- One of two geared gripper fingers; this one sits on the servo and drives the other. It holds objects up to 30 mm wide.
- 200 a year, indoors.
- Datum: servo axis, z = 0 at 0.4 mm above the servo's fixed collar (ø11.6).
- Horn, fitted from above: hub ø7.6 from z 1 to 6. One arm 16 long, 5.6 wide tapering to 3.8, from z 4.4 to 6, pointing +y. Shaft ø4.7; a centre screw holds the horn down.
- The partner finger turns on a parallel axis 19.8 away at -y, at equal speed the opposite way. Its gear is 5.6 thick, from z 0.
- The grip point is about 44 mm from the axis toward -x, and the fingers meet midway between the axes. Each opens about 45°.
- The servo stalls at 0.1 N·m; half goes to the partner.

Equal speed on 19.8 mm centres gives two like gears: 18 teeth of module 1.1, enough to avoid undercut at 20°. Gear and finger are one flat PLA piece, 5.6 mm thick, printed in fine layers for the teeth.

At stall the pad pushes with 0.05/0.0445 = 1.1 N. That bends the 4 mm wide finger with about 41 N·mm beside the gear, or 2.8 MPa, which PLA carries easily. The finger bows outward, so an object has room between the two. The pad is a round of 8.8 mm, so it touches a straight-sided object squarely at any opening.

The horn lies in a pocket of its own shape as far as the gear's rim, and its arm takes the torque. Six ribs crush on its hub and take out the play. A 1 mm floor under that hub is trapped between horn and collar, so the finger can't lift off.

The model, in build123d:

```python
"""Driven finger."""

import math
from build123d import *

UP = (Align.CENTER, Align.CENTER, Align.MIN)
RUN = 0.3  # a side, in journals
CRUSH, CRUSH_RIB_R = 0.15, 0.5  # a side, of the ribs that grip a bought stem or hub
RIB_OFFSET = CRUSH_RIB_R - CRUSH
COLLAR_TOP = 11.8
SPLINE_D = 4.7
HORN_BOTTOM = 13.2
HORN_TOP = 18.2
HORN_HUB_D, HORN_REACH, HORN_ROOT_W, HORN_TIP_D, HORN_T = 7.6, 16, 5.6, 3.8, 1.6
HORN_FIT = 0.15
MODULE, TEETH, PRESSURE_ANGLE, BACKLASH = 1.1, 18, 20, 0.25
FINGER_Z, FINGER_T = COLLAR_TOP + 0.4, 5.6
FINGER_LINE = [(0, 0), (-12.5, 14), (-30.5, 16.5), (-48.5, 5.5)]
FINGER_W, FINGER_BEND = 4, 9
GROOVE_W, GROOVE_DEPTH, GROOVE_SPAN = 1.7, 1.6, (0.14, 0.83)
PAD_AT, PAD_R, PAD_HOLE = (-44.2, 5.1), 4.4, 2
FINGER_TIP = [(-46, 9.3), (-52.5, 5.4), (-47, 2.8), (-41, 6), (-38.5, 5.8), (-37.5, 11)]


def polar(r, angle):
    return r * math.cos(math.radians(angle)), r * math.sin(math.radians(angle))


def horn_outline(room=0, reach=HORN_REACH, hub_d=HORN_HUB_D):
    tip = reach - HORN_TIP_D / 2
    with BuildSketch() as horn:
        Circle(hub_d / 2 + room)
        Polygon((0, -HORN_ROOT_W / 2 - room), (tip, -HORN_TIP_D / 2 - room), (tip, HORN_TIP_D / 2 + room), (0, HORN_ROOT_W / 2 + room), align=None)
        with Locations((tip, 0)):
            Circle(HORN_TIP_D / 2 + room)
    return horn.sketch


def gear_outline(first_tooth):
    """Involute spur gear; each flank is one arc through its base, middle and tip points."""
    pitch = MODULE * TEETH / 2
    base, tip, root = pitch * math.cos(math.radians(PRESSURE_ANGLE)), pitch + MODULE, pitch - 1.25 * MODULE
    involute = lambda r: math.tan(math.acos(base / r)) - math.acos(base / r)
    half = lambda r: math.degrees((math.pi * MODULE / 2 - BACKLASH / 2) / (2 * pitch) + involute(pitch) - involute(r))
    middle, edges = (base + tip) / 2, []
    for k in range(TEETH):
        a, following = first_tooth + 360 * k / TEETH, first_tooth + 360 * (k + 1) / TEETH
        for side in (-1, 1):
            edges.append(Edge.make_line(polar(root, a + side * half(base)), polar(base, a + side * half(base))))
            edges.append(Edge.make_three_point_arc(*(polar(r, a + side * half(r)) for r in (base, middle, tip))))
        edges.append(Edge.make_three_point_arc(polar(tip, a - half(tip)), polar(tip, a), polar(tip, a + half(tip))))
        edges.append(Edge.make_three_point_arc(polar(root, a + half(base)), polar(root, (a + following) / 2), polar(root, following - half(base))))
    face = Face(Wire(edges))
    return face if face.normal_at().Z > 0 else -face


def finger_blank(side, first_tooth):
    """A gear with its bowed, grooved finger; side is 1 where the finger bows toward +y."""
    flip = lambda points: [(x, side * y) for x, y in points]
    with BuildLine() as line:
        FilletPolyline(*flip(FINGER_LINE), radius=FINGER_BEND)
    with BuildPart() as finger:
        with BuildSketch():
            add(gear_outline(first_tooth))
            SlotArc(line.wire().trim(0, 0.96), FINGER_W)
            with BuildSketch() as tip:
                Polygon(*flip(FINGER_TIP)[::side], align=None)
                fillet(tip.vertices(), 0.6)
            with Locations(*flip([PAD_AT])):
                Circle(PAD_R)
                Circle(PAD_HOLE / 2, mode=Mode.SUBTRACT)
        extrude(amount=FINGER_T, dir=(0, 0, 1))
        with BuildSketch(Plane.XY.offset(FINGER_T)):
            SlotArc(line.wire().trim(*GROOVE_SPAN), GROOVE_W)
        extrude(amount=GROOVE_DEPTH, dir=(0, 0, -1), mode=Mode.SUBTRACT)
    return finger.part


with BuildPart() as finger:
    add(finger_blank(1, -90))
    with Locations((0, 0, FINGER_T)):
        CounterBoreHole(SPLINE_D / 2 + RUN, HORN_HUB_D / 2 + HORN_FIT, FINGER_Z + FINGER_T - HORN_BOTTOM)  # the horn keys it, and keeps it over the servo's collar
    with Locations((0, 0, HORN_BOTTOM - FINGER_Z)):  # six ribs crush on the horn's hub
        with PolarLocations(HORN_HUB_D / 2 + RIB_OFFSET, 6):
            Cylinder(CRUSH_RIB_R, 2, align=UP)
            with Locations((0, 0, 2)):
                Cone(CRUSH_RIB_R, 0.1, 1, align=UP)
    with BuildSketch(Plane.XY.offset(HORN_TOP - HORN_T - FINGER_Z)):
        add(horn_outline(HORN_FIT), rotation=90)
    extrude(amount=HORN_T, mode=Mode.SUBTRACT)

result = finger.part
```
